This pin locks a prosthetic elbow. The wearer pushes a button 10 mm to free the forearm, and the pin must then stay free by itself until its other end is tapped.

Along the pin, from the outer face of the fork's inner ear:
- inner ear 0 to 6 mm, outer ear 14.3 to 20 mm with a boss to 24.8 mm, all aluminium and reamed 4.5 mm
- forearm beam 7 to 13 mm, with 4.5 mm holes joined by a track 2.8 mm wide
- button: its seat is at 35.5 mm, with an M3 thread 5 mm deep behind it; a spring pushes it away from the fork
- a ball plunger in the outer ear, 2.5 mm ball, 0.8 mm stroke, at 17.15 mm

Pressing the button moves the pin toward the inner ear. The cover beyond that ear is 24 mm away, and the tapped end has to show there when the elbow is free. The locked beam pushes sideways with 390 N. 120 a year.

The pin must block the beam in one position and let it swing past in the other. It slides under load, so I turn it from 420 stainless, then harden and grind the lands.

The lands are 4.46 mm. A neck of 2.5 mm runs from 15.5 to 23.3 mm; pushed in 10 mm, it lies across the beam and fits the 2.8 mm track. When locked, the neck sits in the outer ear, so full diameter remains there only over about 0.8 mm: 195 / (0.8 × 4.46) = 55 MPa, which an aluminium ear bears. The boss guides the land behind the neck. Lead-ins of 0.4 mm help the pin find its hole.

A 3 mm groove from 26.15 to 28.15 mm meets the plunger's ball at full travel and parks the pin.

The head is 7 mm across and stops on the ear. At 15.5 mm long it stands 1.5 mm proud of the cover when parked. Its slot drives the M3 thread into the button.

The part in CadQuery (millimetres):

```python
"""Lock pin."""

import cadquery as cq

DRIVER_SLOT = 1
BEAM_T = 6
FORK_W = 20
THRUST_T = 1
FORK_GAP = (-BEAM_T / 2 - THRUST_T - 0.3, BEAM_T / 2 + THRUST_T)  # from, to: the outer ear stands clear of its thrust washer
LOCK_D = 4.5
LOCK_NECK = 2.5
LOCK_TRAVEL = 10
LOCK_HEAD = (7, 15.5)
LOCK_LEAD_IN = 0.4
BUTTON_BACK = FORK_W / 2 + LOCK_TRAVEL
BUTTON_POCKET = 5.5
LOCK_PIN_L = FORK_W / 2 + BUTTON_BACK + BUTTON_POCKET
LOCK_NECK_SPAN, LOCK_THREAD = ((FORK_W + BEAM_T) / 2 + 2.5, (FORK_W + BEAM_T) / 2 + LOCK_TRAVEL + 0.3), (LOCK_PIN_L + 1.5, LOCK_PIN_L + 4.2)
PARK_Y = (FORK_GAP[0] - FORK_W / 2) / 2
PARK_GROOVE = (1.5, FORK_W / 2 - PARK_Y + LOCK_TRAVEL - 1, FORK_W / 2 - PARK_Y + LOCK_TRAVEL + 1)  # radius, from, to


def lock_pin_profile(grinding_stock=0.0):
    """Pushed right in, the pin parks on the plunger's ball and its head shows on the inner side; a tap on the head lets the spring lock it again."""
    r, (land, neck), end, (start, tip), (groove, near, far) = LOCK_D / 2 - 0.02 + grinding_stock, LOCK_NECK_SPAN, LOCK_PIN_L, LOCK_THREAD, PARK_GROOVE
    head, top, lead_in = LOCK_HEAD[0] / 2, -LOCK_HEAD[1], LOCK_LEAD_IN + grinding_stock
    return [(0, top), (head - 0.6, top), (head, top + 0.6), (head, 0), (r, 0), (r, land - lead_in), (r - lead_in, land), (LOCK_NECK / 2, land), (LOCK_NECK / 2, neck), (r - lead_in, neck), (r, neck + lead_in),
            (r, near), (groove, near), (groove, far), (r, far), (r, end - lead_in), (r - lead_in, end), (1.1, end), (1.1, start), (1.5, start), (1.5, tip - 0.4), (1.1, tip), (0, tip)]


driver_slot = (
    cq.Workplane("XY", origin=(0, 0, -LOCK_HEAD[1]))
    .box(20, DRIVER_SLOT, DRIVER_SLOT, centered=(True, True, False))
)

pin = (
    cq.Workplane("XZ")
    .polyline(lock_pin_profile())
    .close()
    .revolve(360, (0, 0, 0), (0, 1, 0))
    .cut(driver_slot)
)

result = pin
```
